- Carries a welding machine's cables from a vertical slide, over a rail, to the back. It is also the slide's bottom stop.
- Datum: the rear face of the slide's bar, which is 19 mm thick and has a 13.5 mm hole.
- The rail's back is 200 mm behind the datum. The cables must hang at least 150 mm behind that.
- At the bottom of travel the part lands on the top edge of a plate, 18 to 28 mm behind the datum.
- Loads: 50 N of cables at the far end; 775 N at the plate's edge when the slide rests there.
- Must come off with ordinary inch spanners.
- 120 a year, in spatter and dust.

A 12.7 mm rod does both jobs, with a hole near its rear end to tie the cables to. It is 432 mm long: 31 mm for the bar and the front nut, and 401 mm behind the bar, which puts the end 200 mm past the rail. A 1/2-13 nut on each side of the bar clamps it.

The cables must hang on the last 50 mm, and on a smooth rod nothing keeps them there: they can creep in toward the rail or slip off the end. So a 6 mm cross hole, 15 mm from the rear end, takes a cable tie up to 4.8 mm wide. It holds them 186 mm past the rail, 36 mm more than they need.

Both loads bend it most at the bar, in the thread, where about 10.3 mm of core is left. The stop gives 775 N × 28 mm = 22 N·m, and the cables, at their tie, 50 N × 386 mm = 19 N·m. These make about 200 and 180 MPa. Mild steel yields near 235 MPa, which is too close, so the rod is 42CrMo4. Under the cables its end sags about 4 mm.

It is sawn from stock rod, chamfered 1 mm at both ends, threaded at the front, cross-drilled and deburred at the rear, and then zinc plated.

The model, in CadQuery:

```python
"""Cord support. z = 0 is its front end, 31 mm in front of the datum, and it runs back along -z."""

import cadquery as cq

IN = 25.4
ROD_D = IN / 2
ROD_L = 432
TIE_HOLE_D = 6
TIE_HOLE_IN = 15  # from the rear end; the cable tie keeps the cables past the rail

result = (
    cq.Workplane("XY")
    .circle(ROD_D / 2)
    .extrude(-ROD_L)
    .faces("<Z or >Z")
    .chamfer(1)
    .cut(cq.Workplane("YZ").center(0, TIE_HOLE_IN - ROD_L).circle(TIE_HOLE_D / 2).extrude(ROD_D, both=True))
)
```
